Four solar panels sit round the polished aluminium belt of a satellite, and their edges need a guard against knocks during handling. The guard also runs on to the next panel's guard, so that together they make a closed line round the belt.

The belt is 796 mm in diameter. Heights are from its lower edge, angles from a panel's middle. A strip 8 mm high runs round the foot. The panel stands on that strip, reaches 205 mm and spans 33.3° to each side. With its cells it is 1.8 mm thick, and wires on it reach 2.9 mm from the skin. Small plates begin at 229 mm. Panels repeat every 90°.

The guard carries no working load, but lives in vacuum, in sun and shadow, and must stay on the skin without holes in the belt. 64 a year.

A guard must stand higher than the 2.9 mm wires, and follow a curve with corners. Round wire of 4 mm does both. Soft aluminium 1050-H14 bends by hand or on a small bender, and expands with the belt. It is glued on, so the skin needs no holes.

The wire rises beside the panel at −34°, crosses above it and comes down at +34°. This leaves 2.9 mm at the sides and 1.5 mm at the top. It then runs level, 0.2 mm above the foot strip, to 55.6°. The next wire rises at 56°, so 0.8 mm stays free between them for bending errors.

The corners have a 6 mm radius on the centreline, one and a half times the wire. The level runs are curved to a 400 mm radius, so that the wire follows the skin. At the corners and along the upright sides it stands off by up to 0.3 mm, which the glue fills.

CAD program (CadQuery, mm):

```python
"""Belt bead. Z is the belt's axis and +X points to the panel's middle; z = 0 is the centreline of the upper run, 208.5 mm above the belt's lower edge."""

from math import atan2, cos, degrees, hypot, radians, sin
import cadquery as cq

BELT_R = 398
BELT_Z = 973
RIM_H = 8
BELT_PANEL_H = 197
BEAD_D = 4
BEAD_CORNER = 6
BELT_BEAD_AZ = 34
BEAD_GAP = 3.5

BEAD_LIFT = BEAD_D / 2
BEAD_R, BEAD_LOW, BEAD_HIGH = BELT_R + BEAD_LIFT, BELT_Z + RIM_H + BEAD_LIFT + 0.2, BELT_Z + RIM_H + BELT_PANEL_H + BEAD_GAP


def point(r, z, az):
    return cq.Vector(r * cos(radians(az)), r * sin(radians(az)), z - BEAD_HIGH)


def level_arc(z, a, b):
    return cq.Edge.makeThreePointArc(point(BEAD_R, z, a), point(BEAD_R, z, (a + b) / 2), point(BEAD_R, z, b))


def belt_bead_path():
    """The bead's way over the skin: level arcs, linked by straights and round corners."""
    lead = BEAD_CORNER + 2 * BEAD_D
    step = degrees(atan2(lead, BEAD_R))
    corner_r = hypot(BEAD_R, lead)  # the straight leads leave the arcs along their tangents
    az = BELT_BEAD_AZ

    rise = cq.Wire.makePolygon([
        point(BEAD_R, BEAD_LOW - 1, -az),
        point(corner_r, BEAD_HIGH, -az),
        point(BEAD_R, BEAD_HIGH, -az + step),
    ]).fillet(BEAD_CORNER)
    drop = cq.Wire.makePolygon([
        point(BEAD_R, BEAD_HIGH, az - step),
        point(corner_r, BEAD_HIGH, az),
        point(corner_r, BEAD_LOW, az),
        point(BEAD_R, BEAD_LOW, az + step),
    ]).fillet(BEAD_CORNER)

    return cq.Wire.assembleEdges([
        *rise.Edges(),
        level_arc(BEAD_HIGH, -az + step, az - step),
        *drop.Edges(),
        level_arc(BEAD_LOW, az + step, 89.6 - az),
    ])


path = belt_bead_path()
d = BEAD_D

start = point(BEAD_R, BEAD_LOW - 1, -BELT_BEAD_AZ)
first_corner = point(hypot(BEAD_R, BEAD_CORNER + 2 * BEAD_D), BEAD_HIGH, -BELT_BEAD_AZ)

result = (
    cq.Workplane(cq.Plane(origin=start, normal=first_corner - start))
    .circle(d / 2)
    .sweep(path)
)
```
